- Softens knocks on a camera aircraft's nose. One sits at each front corner, left and right.
- Datum: axis and foot of a round metal post, 6 mm across and 35 mm tall, between two flat plates. Both plates' edges are 4.5 mm from the axis, ahead and outboard. The part goes on from above before the upper plate is fitted.
- A camera side plate stands inboard, its outer face 7 mm from the post's axis. Its front edge is 5 mm behind the axis and upright to about 26 mm high. The gap between post and plate should be closed.
- A 10 g bump puts 95 N on each post.
- It must stay put without glue and come off for repair.
- Sun and dry air, -10 to 40 °C.
- Yearly need: 6,000.

A soft sleeve that grips by its own stretch meets the no-glue need, so I mould it in TPU. The number made pays for a simple two-part mould.

It is moulded standing up, and the core forms the bore. The bore tapers from 6.3 mm at the foot to 5.7 at the top, so it starts easily on the 6 mm post and grips near the top. The outside tapers too, from 13.4 mm at about half a degree, and the wall stays close to 3.5 mm all the way up.

A wing, 2.4 mm thick and 26 mm high, reaches from the post toward the camera plate. Turned 38° inboard, it ends about 0.3 mm from the plate's face and closes the gap. It is symmetrical about its own plane, so the same moulding fits both corners.

The wall is this thick so that the sleeve, and not a plate, meets a flat obstacle. With a wall of 1.5 mm it would stand only 0.2 mm past the plates' edges at its foot and end 0.1 mm behind them at its top, so the upper plate would take the blow. At 3.5 mm it stands about 2 mm past both plates, and still clears the camera plate's front edge by 1.9 mm.

If a strip of the wall 3 mm wide and 35 mm tall carries the 95 N, the stress is 95 / (3 x 35) = 0.9 MPa. A soft TPU, with a modulus of about 20 MPa, then gives by 4.5% of 3.5 mm, or about 0.2 mm, so the plates stay clear of the obstacle.

CAD program (build123d, mm):

```python
"""Nose bumper."""

from build123d import *

UP = (Align.CENTER, Align.CENTER, Align.MIN)
POST_LONG = 35
BUMPER_D = 13  # stands about 2 mm past both plates, to meet a flat obstacle first
BUMPER_WING = (9, 2.4, 26)  # reach, thickness, height
BUMPER_BORE = (6.3, 5.7)  # at its foot, and at its top, where it grips the post
DRAFT = 0.5

reach, thick, high = BUMPER_WING
with BuildPart() as bumper:
    with BuildSketch():
        Circle(BUMPER_D / 2 + 0.2)
    extrude(amount=POST_LONG, taper=DRAFT)
    with BuildSketch():
        with Locations((0, reach / 2)):
            SlotCenterToCenter(reach, thick, rotation=90)
    extrude(amount=high, taper=DRAFT)
    Cone(BUMPER_BORE[0] / 2, BUMPER_BORE[1] / 2, POST_LONG, align=UP, mode=Mode.SUBTRACT)

result = bumper.part
```
